The front grip of a folding cutlery handle covers a thin steel plate and the four knurled pin heads that stand 1.2 mm above it: 4.2 mm across at the pivot (0, 0) and 3.4 mm at (-2.5, 18.5), (-6.5, 46) and (-0.9, 84), with y along the handle. No fastener may show, and it must stay on when rinsed in boiling water. A fork's neck, 6.2 mm wide, rises beside it between y = 23 and 32, from x = 0 outward, and swings away toward +x, while the fork's tines rest 5.9 mm above the tang's mid-plane, which is 1.3 mm below the plate's outer face. The whole set may weigh only 150 g, and 200,000 are made a year.

Low mass and boiling water both point to aluminium: steel is three times as heavy, and a plastic press seat would relax in the heat. I use 5052 sheet, 2 mm thick, blanked, recessed, tumbled matt and anodised black.

The pin heads do the fastening. Blind seats of 4.1 and 3.3 mm are 0.1 mm under the heads, so the scale presses on and 0.9 mm of metal hides them. The seats are 1.1 mm deep against heads of 1.2 mm, which leaves a 0.1 mm gap for glue over the whole face.

The +x side is cut away as deep as x = -2.5, so that the neck can rise and swing out. Near the pin at y = 18.5 the cut's edge keeps 5.1 mm from the centre, so the press fit does not burst the edge.

The outer edge is rounded to 1 mm for the hand. The tines clear the face by 2.5 mm.

CAD program (OpenSCAD, mm):

```openscad
// Front scale.

$fn = 96;

SCALE_T = 2;
SCALE_EDGE_R = 1;
GLUE_T = 0.1; // bond line under the scales
SIDE = 9.5; // half the width at the pivot
TOP = 93.5;
BACK = [[-14.6, 70, 52], [-SIDE, 28, 100]];
HANDLE = concat(
    [[11, 73, 50], [9, TOP, 6.8], [-1.5, TOP, 6.8]],
    BACK,
    [[-SIDE, -5.3, 8], [SIDE, -12.2, 3.8]]
);
NECK_CUT = [[SIDE, 20.5, 3.5], [-2.5, 23.8, 2], [-2.5, 34, 3], [5.5, 46, 15]];
PIVOT = [0, 0];
STOP_PIN = [-2.5, 18.5];
MID_PIN = [-6.5, 46];
TAIL_PIN = [-0.9, 84];
SPRING_PINS = [MID_PIN, TAIL_PIN, STOP_PIN];
PIVOT_HEAD = 4.2;
PIN_HEAD = 3.4;
HEAD_H = 1.2;
RECESS_TIGHT = 0.1;
RECESS_DEPTH = HEAD_H - GLUE_T; // a scale is pressed down over four heads, which set its bond line
RECESSES = [[[PIVOT], PIVOT_HEAD - RECESS_TIGHT], [SPRING_PINS, PIN_HEAD - RECESS_TIGHT]];

CORNER_STEPS = $fn / 4;
EDGE_STEPS = $fn / 8;
eps = 0.01;

function unit(v) = v / norm(v);
function xy(p) = [p[0], p[1]];

// A closed line through counterclockwise corners, each with its radius, moved inwards by inset.
function rounded(corners, inset = 0) = [
    for (i = [0 : len(corners) - 1])
        let (
            n = len(corners),
            corner = xy(corners[i]),
            r = corners[i][2],
            back = unit(xy(corners[(i + n - 1) % n]) - corner),
            ahead = unit(xy(corners[(i + 1) % n]) - corner),
            half = acos(back * ahead) / 2,
            start = corner + back * r / tan(half),
            centre = corner + unit(back + ahead) * r / sin(half),
            from = atan2(start[1] - centre[1], start[0] - centre[0]),
            side = sign(cross(-back, ahead)), // 1 at an outer corner, -1 at an inner one
            turn = side * (180 - 2 * half)
        )
        for (k = [0 : CORNER_STEPS])
            let (a = from + turn * k / CORNER_STEPS)
            centre + (r - side * inset) * [cos(a), sin(a)]
];

// A plate with its top edge rounded by edge_r.
module rounded_plate(corners, t, edge_r) {
    levels = concat(
        [[0, 0]],
        [for (k = [0 : EDGE_STEPS])
            let (a = 90 * k / EDGE_STEPS)
            [edge_r * (1 - cos(a)), t - edge_r + edge_r * sin(a)]]
    ); // inset, height
    n = len(corners) * (CORNER_STEPS + 1);
    last = len(levels) - 1;

    polyhedron(
        points = [
            for (level = levels)
                for (p = rounded(corners, level[0]))
                    [p[0], p[1], level[1]]
        ],
        faces = concat(
            [[for (i = [0 : n - 1]) i]],
            [for (k = [0 : last - 1], i = [0 : n - 1])
                let (
                    j = (i + 1) % n,
                    low = k * n,
                    high = low + n
                )
                for (triangle = [[low + i, high + i, high + j], [low + i, high + j, low + j]])
                    triangle],
            [[for (i = [n - 1 : -1 : 0]) last * n + i]]
        ),
        convexity = 6
    );
}

difference() {
    rounded_plate(concat(HANDLE, NECK_CUT), SCALE_T, SCALE_EDGE_R);

    for (recess = RECESSES) // over the pins' heads
        for (place = recess[0])
            translate([place[0], place[1], -eps])
                cylinder(d = recess[1], h = RECESS_DEPTH + eps);
}
```
